This shaft turns a link's push into the swing of a gripper arm, through 90 degrees. Take the shaft's axis and its mid-plane as datum.

Two drawn-cup needle bushes, 20 mm bore, carry it from 6.2 to 16.2 mm either side of the mid-plane; the needles run straight on the shaft. Beyond them, from 17.5 to 27.5 mm, the arm's two cheeks clamp on 11 mm squares whose flats lie parallel to the crank.

The link is 6 mm plate, up to 0.3 mm over, with a 13 mm wide eye on a hard 8 x 12 mm pin, 20 mm from the axis. It pushes square to the crank with 2.45 kN; the 49 Nm leaves equally through both squares. A stop meets the crank's flank 7 mm off its centreline.

The housing leaves 12.2 mm of thickness, 14.5 mm radius round the hub and 29 mm at the crank's tip. Build 1,000 a year.

Needles running straight on the shaft want a hard, ground surface, so I choose 16MnCr5, cased to 60 HRC. Shaft and crank are one piece: a joint between them would add play close to the axis, where the arm multiplies it. The tip reaches 27 mm, so the whole part comes out of 55 mm bar, turned first and then milled.

The journals are 19.99 mm and end 17 mm from the mid-plane. The squares start there with 0.3 mm root radii, which run out 0.2 mm short of the arm's seats. Radii of 0.5 mm would run out exactly where the seats begin and leave no room for tolerance: an arm set 0.2 mm off centre would ride 0.04 mm up the radius on one side. Torsion in each square is 24.5 Nm / (0.208 x 11³), about 90 MPa.

The crank is 12 mm thick with a 6.4 mm slot, which passes the thickest link with 0.1 mm to spare. That leaves two 2.8 mm cheeks; the pin presses on them with 2.45 kN / (8 x 5.6) = 55 MPa. Its hole is 0.02 mm under size, for a press fit. The slot starts 11 mm from the axis, 2.5 mm clear of the link's eye.

The part in CadQuery (millimetres):

```python
"""Crank shaft."""

import cadquery as cq
from math import hypot, radians, tan

EYE_EDGE = 0.3
PIN_PRESS = 0.02
CRANK = 20
PIN_D = 8
EYE_R = 7
LINK_THICK = 6
FORK_SLOT = LINK_THICK + 0.4  # the links keep the thickness of their rolled plate, which may be 0.3 over
SQUARE, SQUARE_CORNERS, SHAFT_HALF, CENTRE_HOLE = 11, 15, 27, 2.5
JOURNAL_D, JOURNAL_END, JOURNAL_EDGE, SQUARE_ROOT_R = 19.99, 17, 0.3, 0.3  # h6 in HK2010 needle bushes; the squares' root radii end 0.2 short of the arm's seats
HUB_R, CRANK_HALF, CRANK_ROOT_R, CRANK_SLOT_X = 14, 6, 3.5, 11


def at_crank_root(edge):
    c = edge.Center()
    return abs(hypot(c.x, c.y) - HUB_R) < 0.01 and c.x > 0


def square_root(z):
    """The edges where a square meets the journal's end."""
    r = SQUARE_CORNERS / 2 + 0.5
    return cq.selectors.BoxSelector((-r, -r, z - 0.1), (r, r, z + 0.1), boundingbox=True)


journal = (
    cq.Workplane("XY")
    .cylinder(2 * JOURNAL_END, JOURNAL_D / 2)
    .edges("%CIRCLE")
    .chamfer(JOURNAL_EDGE)
)

crank = (
    cq.Workplane("XY", origin=(0, 0, -CRANK_HALF))
    .circle(HUB_R)
    .extrude(2 * CRANK_HALF)
    .pushPoints([(CRANK / 2, 0)])
    .slot2D(CRANK + 2 * EYE_R, 2 * EYE_R)
    .extrude(2 * CRANK_HALF)
    .edges("|Z")
    .filter(at_crank_root)
    .fillet(CRANK_ROOT_R)
)

square = (
    cq.Workplane("XY")
    .box(SQUARE, SQUARE, 2 * SHAFT_HALF)
    .intersect(cq.Workplane("XY").cylinder(2 * SHAFT_HALF, SQUARE_CORNERS / 2))
)

fork_slot = cq.Workplane("XY", origin=(CRANK_SLOT_X, 0, 0)).box(
    CRANK, 2 * HUB_R, FORK_SLOT, centered=(False, True, True)
)

centre_hole = (
    cq.Workplane("XZ")
    .polyline([
        (0, SHAFT_HALF),
        (CENTRE_HOLE / 2, SHAFT_HALF),
        (0, SHAFT_HALF - CENTRE_HOLE / 2 / tan(radians(30))),
    ])
    .close()
    .revolve(360, (0, 0, 0), (0, 1, 0))
)

shaft = (
    journal.union(crank)
    .union(square)
    .edges(square_root(JOURNAL_END) + square_root(-JOURNAL_END))
    .fillet(SQUARE_ROOT_R)
    .cut(fork_slot)
    .copyWorkplane(cq.Workplane("XY", origin=(0, 0, CRANK_HALF)))
    .pushPoints([(CRANK, 0)])
    .cskHole(PIN_D - PIN_PRESS, PIN_D - PIN_PRESS + 2 * EYE_EDGE, 90)
    .cut(centre_hole)
    .cut(centre_hole.mirror("XY"))
)

result = shaft
```
